A hollow lever carries a hip drive's push to a thigh cuff. It is made in two halves; this is the half facing the thigh.

- Datum: the hinge axis at the top.
- Path: straight to 60 mm down; then winding to 56 mm inward, 44 forward and 207 down, turned 58 degrees; then 112 mm straight, leaning 9.5 degrees inward and 2 forward.
- Joint with the other half: mid-plane, 30 mm wide. A slider, 32 mm long, needs 56-degree flanks and a flat back 5 mm from that plane.
- The hinge's metal fork has a blade, 20.8 x 5.7 mm, glued between the halves from the fork's shoulder, 15 mm down, to 59 mm down. Four 3 mm rivets sit 5 mm each side of centre, 24 and 53 mm down.
- The slider's two 3 mm pegs, 14 mm apart, reach 1.5 mm into the back. They lock every 10 mm over 60 mm, centred 268 mm down, and release by each moving 3.5 mm toward the other.
- Load: 107 N fore and aft there.
- Rain enters at the top.
- 2,000 a year.

A winding, hollow shape with bevelled edges suits a moulding. PA6-GF30 is stiff enough, and can be welded to the other half to make a closed box, which resists twist far better than an open channel.

Walls are 2 mm. At the blade's end the box carries 107 N x 209 mm = 22 Nm; over 650 mm³ that is 34 MPa in bending, estimated below 60 with twist, against about 110 for damp nylon. The mouth flares to lead the blade in.

The pegs need a slot, and a slot cut through would open the box where the cuff pushes. So a pad 1.6 mm high thickens the wall from inside, and the slot is only 1.8 mm deep, which leaves 1.8 mm of floor. It is 11 mm wide for released pegs to run in, with seven pairs of notches to lock them.

The rain needs a 2 mm drain hole, 5 mm above the tip. In this half it would be covered in the lowest notch, where the slider ends 4 mm above the tip. So this half has none, and the other half must have it before the lever is made, or nothing drains: its designer is asked for it, at that height in the middle of the face, which the slider leaves open. Rivet holes are 3.1 mm.

CAD program (build123d, mm):

```python
"""Left lever back, as welded: the bead inside its rim comes from the weld, and isn't moulded.
For the mould, set melt to 0.5: that leaves the bead out, and raises the rim by the 0.5 mm that the weld uses up."""

from functools import cache
from math import cos, radians, sin, tan
from build123d import *

LEFT, RIGHT = 1, -1
SIDES = (LEFT, RIGHT)
FORK_NECK = 15
RIVET_HOLE = 3.1
RIVET_Y = 5
RIVET_Z = (-24, -53)
LEVER_W, LEVER_T, LEVER_WALL, LEVER_FLANK, LEVER_EDGE, LEVER_TIP_R = 30, 10, 2, 56, 3, 7
LEVER_TOP, LEVER_KNEE, LEVER_EASE, LEVER_LOW = 60, (-56, -44, -207), (55, 40), 112
LEVER_HEAD = LEVER_TOP - FORK_NECK - 1  # the straight top, up to a fillet of glue under the fork's shoulder
MOUTH = (0.8, 2.5)
BEAD = 2
RACK_DEPTH = 1.8
RACK_PAD = (1.6, 37, 16)
LEVER_LEAN, LEVER_RAKE, LEVER_TWIST = 9.5, 2, 58
CUFF_DOWN, NOTCH_PITCH, NOTCHES, SLOT_W = 62, 10, range(-3, 4), 11
PEG_X = 7
PEG = (3, 5.5)


def outline(points, plane=Plane.XY):
    """A closed outline on a plane; a third number rounds that corner."""
    with BuildSketch(plane) as sketch:
        turn = sum(a[0] * b[1] - a[1] * b[0] for a, b in zip(points, [*points[1:], points[0]]))
        Polygon(*[p[:2] for p in (points if turn > 0 else points[::-1])], align=None)
        for x, y, radius in (p for p in points if len(p) == 3):
            fillet(sketch.vertices().sort_by_distance((x, y, 0))[0], radius)
    return sketch.sketch


def discs(places, diameter, plane=Plane.XY):
    with BuildSketch(plane) as sketch:
        with Locations(*places):
            Circle(diameter / 2)
    return sketch.sketch


def polar(radius, angle):
    return radius * cos(radians(angle)), radius * sin(radians(angle))


def level(z):
    return Plane.XY.offset(z)


def mirrored(half):
    """A symmetric outline from its right half."""
    return [*half, *[(-p[0], *p[1:]) for p in half[::-1] if p[0]]]


RIVETS = [(way * RIVET_Y, z) for z in RIVET_Z for way in SIDES]


def lever_station(t, side=LEFT):
    """A cross-section's plane, from t = 0 where the lever starts to wind to 1 where it runs straight again.
    X lies across the lever and Y points at the thigh. The shells are drawn turned by half the twist, so that their moulds open along X."""
    up = Vector(0, 0, 1).rotate(Axis.Y, LEVER_LEAN).rotate(Axis.X, -LEVER_RAKE)
    a, d = Vector(0, 0, -LEVER_TOP), Vector(LEVER_KNEE)
    b, c = a - Vector(0, 0, LEVER_EASE[0]), d + up * LEVER_EASE[1]
    at = a * (1 - t) ** 3 + b * 3 * t * (1 - t) ** 2 + c * 3 * t * t * (1 - t) + d * t ** 3
    along = ((a - b) * (1 - t) ** 2 + (b - c) * 2 * t * (1 - t) + (c - d) * t * t).normalized()
    inward = Vector(polar(1, 180 - LEVER_TWIST * t * t * (3 - 2 * t)))
    at, across, along = (v.rotate(Axis.Z, LEVER_TWIST / 2) for v in (at, inward.cross(along), along))
    flip = lambda v: Vector(side * v.X, v.Y, v.Z)
    return Plane(flip(at), x_dir=flip(across), z_dir=flip(along) * side)


def lever_section(way, beyond=0, flare=0, bead=0):
    """Outside and inside of a shell, from rim to rim or so far beyond the seam. way: -1 the outer shell, 1 the inner."""
    run, half, deep, wall = 1 / tan(radians(LEVER_FLANK)), LEVER_W / 2, LEVER_T / 2, LEVER_WALL - flare
    rim, room = half - wall / sin(radians(LEVER_FLANK)), deep - wall
    corner = [(rim - bead * run, 0), (rim - bead * run, way * bead)] if bead else [(rim + beyond * run, -way * beyond)]
    return mirrored([(half + beyond * run, -way * beyond), (half - deep * run, way * deep, LEVER_EDGE)]), mirrored([*corner, (rim - room * run, way * room)])


def lever_winding(section, first=0, last=1, count=15):
    face = outline(section).face()
    return Solid.make_loft([lever_station(first + (last - first) * k / (count - 1)) * face.outer_wire() for k in range(count)])


def lever_foot(way, inside, beyond=0, bead=0):
    """The straight lower end with its round tip: the shell's outside, or the room in it."""
    less = LEVER_WALL / sin(radians(LEVER_FLANK)) * inside - beyond / tan(radians(LEVER_FLANK))
    knee = lever_station(1)
    seam = Plane(knee.origin, x_dir=knee.x_dir * -way, z_dir=knee.y_dir * way)
    with BuildPart() as foot:
        half, tip = LEVER_W / 2 - less, less - LEVER_LOW
        extrude(outline(mirrored([(half, tip, LEVER_TIP_R - less), (half, 20)]), level(-beyond)), LEVER_T / 2 - LEVER_WALL * inside + beyond, taper=90 - LEVER_FLANK)
        if bead:
            by = bead / tan(radians(LEVER_FLANK))
            extrude(outline(mirrored([(half - by, tip + by, LEVER_TIP_R - less - by), (half - by, 20)])), LEVER_T, mode=Mode.INTERSECT)
        if not inside:
            fillet(foot.faces().sort_by(Axis.Z)[-1].edges().sort_by(Axis.Y)[:-1], LEVER_EDGE)
        split(bisect_by=Plane.XZ)
    return foot.part.transform_shape(seam.reverse_transform)


def notched_slot():
    """Seen on the lever's back, about the cuff's middle setting."""
    with BuildSketch() as sketch:
        RectangleRounded(SLOT_W, NOTCH_PITCH * (len(NOTCHES) - 1) + PEG[0] + 0.3, 1.05)
        with Locations(*[(0, k * NOTCH_PITCH) for k in NOTCHES]):
            RectangleRounded(2 * PEG_X + PEG[0] + 0.1, PEG[0] + 0.3, 1.05)
    return sketch.sketch


def slot_seat(side=LEFT):
    """On the lever's seam, at the cuff's middle setting: Z points at the thigh."""
    slide = lever_station(1, side).offset(-side * CUFF_DOWN)
    return Plane(slide.origin, x_dir=-slide.x_dir, z_dir=slide.y_dir)


def rack_pad():
    """Inside the back, under the notches: they are blind, and the section stays closed."""
    (height, half, ramp), room = RACK_PAD, LEVER_T / 2 - LEVER_WALL
    side = outline(mirrored([(half, room - height), (half + ramp / 2, room), (half + ramp / 2, room + 0.3)]), Plane.YZ)
    with BuildPart() as pad:
        extrude(side, LEVER_W / 2 - LEVER_WALL - 0.6, both=True)
    return pad.part.transform_shape(slot_seat().reverse_transform)


def lever_mouth(way, beyond=1):
    """A flare that leads the blade in and clears the radii at its root."""
    (flare, length), top = MOUTH, lever_station(0).offset(LEVER_HEAD)
    sections = [outline(lever_section(way, beyond, more)[1], top.offset(z)).face().outer_wire() for more, z in ((-flare / 4, -1.25 * length), (flare, 0))]
    return Solid.make_loft(sections, ruled=True)


@cache
def lever_moulding(way, melt=0):
    """As welded; with melt, the back as it is moulded."""
    bead = BEAD * (way == 1 and not melt)
    outside, inside = lever_section(way, melt, bead=bead)
    section = [*outside, *inside[::-1]]
    with BuildPart() as foot:
        add(lever_foot(way, False, melt))
        add(lever_foot(way, True, melt, bead), mode=Mode.SUBTRACT)
        if way == 1:
            add(rack_pad())
    with BuildPart() as head:
        extrude(outline(section, lever_station(0)), LEVER_HEAD)
        add(lever_mouth(way), mode=Mode.SUBTRACT)
    with BuildPart() as shell:
        add(foot.part)
        add(lever_winding(section), clean=False)
        add(head.part, clean=False)
    return shell.part


def rivet_seat(side=LEFT):
    """On the seam, with its origin on the hinge's axis: Y runs up the lever, and Z points at the thigh."""
    top = lever_station(0, side)
    return Plane((0, 0, 0), x_dir=Vector(0, 0, 1).cross(top.y_dir), z_dir=top.y_dir)


side = LEFT
melt = 0

with BuildPart() as shell:
    add(lever_moulding(1, melt), clean=False)
    extrude(slot_seat().offset(LEVER_T / 2 - RACK_DEPTH) * notched_slot(), LEVER_T, mode=Mode.SUBTRACT, clean=False)
    extrude(discs(RIVETS, RIVET_HOLE, rivet_seat()), LEVER_T, mode=Mode.SUBTRACT, clean=False)
    if side == RIGHT:
        mirror(about=Plane.YZ, mode=Mode.REPLACE)

result = shell.part
```
